- Holds the four power contacts of a 200 V servo motor in an opening of its housing. 50,000 a year.
- Datum: middle of the contact row on the socket's underside. x runs along the row, y toward the shaft end, z outward.
- Contacts: 0.8 × 2 mm blades with barbs 2.19 wide up to z 1.8, pushed in from below. Phases at x −7.5, −2.5 and 2.5, wide along y; earth at 7.5, wide along x. Tips reach z 8.4, earth 9.8.
- Opening: 23 wide at y 5.8, where the frame's end closes it, and 22.1 at y −3.2. The outer flat is at z 10.6, falling to 10.35 at the back.
- A circuit board fills y 3.8 to 5.0, up to z 6.3.
- The plug has a groove for a 1 mm key at x 5, on the rear side.
- Sealant must close the joint all round. 80 °C.

Live contacts at 80 °C call for a flame-retardant, stiff plastic, so the socket is moulded in PBT-GF30 V0.

The circuit board blocks the way to the frame low down. Above it, from z 6.8, a lip reaches forward and sits on the frame's end. That fixes the socket's position wherever the board lies along y. The top 1.5 mm of the lip is set back by 0.4 mm, so sealant can pass the frame and close its ring. The sides and back also stand 0.4 mm clear.

The floor is 2.4 mm thick and takes both rows of barbs. Its slots are 2.1 × 0.9 mm: the blade has 0.1 mm of play in its width and in its thickness, and the barbs bite by 0.045 mm a side. In a slot 0.8 mm across, the 0.8 mm blade would have no play, and would bind if the slot were moulded slightly small. A key beside the earth slot stops a reversed plug. The mould parts under the lip, and the top ends at z 10.3, below the flat.

CAD program (CadQuery, mm):

```python
"""Power socket. It stands on z = 0 with the contacts in a row along x; its lip reaches over the board to the frame."""

import math
import cadquery as cq

REAR_Z = 42.5
MOULD_ROUND = 0.5
CAST_IN = 3
DRAFT = 0.6
REAR_LEDGE_Z = 51.5
NOTCH_W = 23
SOCKET_LOW, SOCKET_FLOOR, SOCKET_LIP, SOCKET_TOP, SOCKET_WALL, SOCKET_PLAY = 19.4, 21.8, 26.2, 29.7, 1, 0.4
SOCKET_Z, SOCKET_KEY = 45.5, 1.4  # the socket's lip sits on the frame's end, and the contacts' legs slide in the circuit board until soldered, wherever the board lies along y
SOCKET_REBATE = 1.5  # depth of a rebate along the lip, which takes the sealant past the frame's end
CONTACT_T = 0.8
CONTACT_PITCH = 5
CONTACT_TOP = 27.8
CONTACT_Z = 48.3
CONTACT_SLOT, CONTACT_PLAY = 2.1, 0.1  # the blade passes the slot with play in its thickness too, and its barbs bite in the width
*PHASE_XS, EARTH_X = [(k - 1.5) * CONTACT_PITCH for k in range(4)]


def tan(degrees):
    return math.tan(math.radians(degrees))


def notch_half(z):
    """Half the width of the power socket's notch at a station."""
    return NOTCH_W / 2 - (z - REAR_Z) * tan(CAST_IN)


def socket_plan(front, level, inset=0.0):
    """The power socket seen from above, from a station back to the end of the notch."""
    rear = REAR_LEDGE_Z - SOCKET_PLAY - inset
    points = [(side * (notch_half(z) - SOCKET_PLAY - inset), CONTACT_Z - z) for side, z in ((-1, rear), (1, rear), (1, front + inset), (-1, front + inset))]
    sketch = cq.Sketch().polygon(points + points[:1]).vertices().fillet(MOULD_ROUND).reset()
    return cq.Workplane("XY", origin=(0, 0, level - SOCKET_LOW)).placeSketch(sketch)


def socket_rim():
    """The socket's top, which stands clear of the notch and of the frame all round."""
    return socket_plan(REAR_Z + SOCKET_PLAY, SOCKET_LIP).extrude(SOCKET_TOP - SOCKET_LIP, taper=DRAFT)


lip = socket_plan(REAR_Z, SOCKET_LIP).extrude(SOCKET_TOP - SOCKET_REBATE - SOCKET_LIP, taper=DRAFT)
body = socket_plan(SOCKET_Z, SOCKET_LIP).extrude(SOCKET_LOW - SOCKET_LIP, taper=DRAFT)
cavity = socket_plan(SOCKET_Z, SOCKET_TOP, SOCKET_WALL).extrude(SOCKET_FLOOR - SOCKET_TOP, taper=DRAFT)
key = (  # a key beside the earth contact
    cq.Workplane("XY", origin=(0, 0, SOCKET_FLOOR - SOCKET_LOW))
    .center(CONTACT_PITCH, CONTACT_Z - REAR_LEDGE_Z + SOCKET_PLAY + SOCKET_WALL + SOCKET_KEY / 4)
    .rect(SOCKET_WALL, SOCKET_KEY)
    .extrude(CONTACT_TOP - SOCKET_FLOOR, taper=DRAFT)
)
slots = (
    cq.Workplane("XY")
    .pushPoints([(x, 0) for x in PHASE_XS])
    .rect(CONTACT_T + CONTACT_PLAY, CONTACT_SLOT)
    .pushPoints([(EARTH_X, 0)])
    .rect(CONTACT_SLOT, CONTACT_T + CONTACT_PLAY)
    .extrude(SOCKET_FLOOR - SOCKET_LOW)
)

result = socket_rim().union(lip).union(body).cut(cavity).union(key).cut(slots)
```
